Inside a microscope lamp, three mirrors stand in slots that open at the top of a metal block, and this lid keeps dust out and stray light in. Counting x rearward from the attachment's front seam and y from the beam's axis, the block's flat top runs from x 111 to 202 and y -19 to 35, the slots lie within x 115 to 196 and y -12 to 17, LED wires rise at y 32 to 35, and M3 threads wait at (123, 13) and (195, -10). Screw heads overhang the top by 4 mm at its front end, 2.5 mm above it, and are already in place when the lid goes on from the rear; the lid bears no load, and 200 are made a year.

A flat cover without load is a piece of sheet: 5052-H32, laser-cut, countersunk and anodised dark. At 2.28 mm thick it slides in from the rear under the screw heads with 0.2 mm to spare.

It measures 90 x 49 mm. The front edge is at x 112, 1 mm behind the block's upright flange, and laps the first slot by 3 mm. The far edge stops at y 30, 2 mm short of the LED wires, so they are not pinched. The other two edges end flush with the block.

Two countersunk M3 screws, one towards each end, hold it. Their 6 mm countersinks go 1.3 mm deep and leave 1 mm of straight hole below, so the heads do not cut through the sheet. The corners are rounded to 2 mm.

The part in build123d (millimetres):

```python
"""Block lid."""

from build123d import *

SHEET = 2.28
BLOCK_END = 202
BLOCK_Y = (-19, 35)
LID_SCREWS, LID_X, LID_Y = [(123, 13), (195, -10)], 112, 30
HIGH = (Align.CENTER, Align.CENTER, Align.MAX)
CUT = Mode.SUBTRACT


def span(x0, x1, y0, y1, mode=Mode.ADD):
    with Locations((x0, y0)):
        Rectangle(x1 - x0, y1 - y0, align=Align.MIN, mode=mode)


def holes(plane, points, d, depth, sink=0):
    """Holes into the face that `plane` lies on; sink: the diameter of a 90 degree countersink."""
    with Locations(plane), Locations(*points):
        Cylinder(d / 2, depth, align=HIGH, mode=CUT)
        if sink:
            Cone(0, sink / 2, sink / 2, align=HIGH, mode=CUT)


def level(z):
    return Plane.XY.offset(z)


with BuildPart() as lid:
    with BuildSketch() as outline:
        span(LID_X, BLOCK_END, BLOCK_Y[0], LID_Y)
        fillet(outline.vertices(), 2)
    extrude(amount=SHEET)
    holes(level(SHEET), LID_SCREWS, 3.4, SHEET, 6)

result = lid.part
```
